- Opens and shuts a DN40 line by a quarter turn. 3,000 a year.
- Datum: the ball's centre, on the pipe's axis.
- Seats: one soft ring on each side, bore 38 mm, with a hollow face that fits a 62 mm sphere. Their contact runs from 19 to 23.7 mm off the pipe's axis.
- Clear way when open: 38 mm.
- Stem: comes from above. Its tongue is 9.9 mm thick and 34 wide, and ends 23.8 above the datum; the stem's collar starts at 31.5.
- When shut, the ball must be free to move along the pipe, so that pressure pushes it on the downstream seat.
- Room: a 64 mm bore along the pipe.
- Loads: 40 bar when shut (7.1 kN), up to 104 N·m from the tongue.
- Water, oil, steam to 150 °C. No pressure may stay locked around the ball when the valve is open.

Steam and water call for 316, and soft seats want a polished sphere. The ball is turned from hollow bar, so the 38 mm bore costs little metal, then slotted, drilled, ground and polished.

A full sphere with this bore would end in sharp rims 49 mm apart. I cut it to 47, which leaves a flat 1.2 mm wide round each mouth that won't shave the seats.

The slot is 10 mm wide, 0.1 more than the tongue, and runs straight across at right angles to the bore. When the valve is shut, it lies along the pipe, and the ball can slide on the tongue towards its seat. Its floor is 23.5 mm from the centre: 0.3 clear of the tongue, with 4.5 mm of metal left over the bore.

A 3 mm hole joins slot and bore, so the room around the ball vents into the pipe when open.

The model, in CadQuery:

```python
"""Ball, about its centre. The bore runs along Z, and +Y is up, towards the stem."""

import cadquery as cq

BORE = 38
BALL = 62
BALL_LONG = 47
BALL_SLOT, BALL_SLOT_FLOOR, BALL_VENT = 10, 23.5, 3

bore = cq.Workplane("XY").circle(BORE / 2).extrude(BALL, both=True)
slot = cq.Workplane("XY", origin=(0, BALL_SLOT_FLOOR + BALL / 2, 0)).box(BALL, BALL, BALL_SLOT)
# it vents the body's room into the pipe when the valve is open
vent = cq.Workplane("ZX").circle(BALL_VENT / 2).extrude(BALL_SLOT_FLOOR)

ball = (
    cq.Workplane("XY")
    .sphere(BALL / 2)
    .intersect(cq.Workplane("XY").box(2 * BALL, 2 * BALL, BALL_LONG))
    .cut(bore)
    .cut(slot)
    .cut(vent)
)

result = ball
```
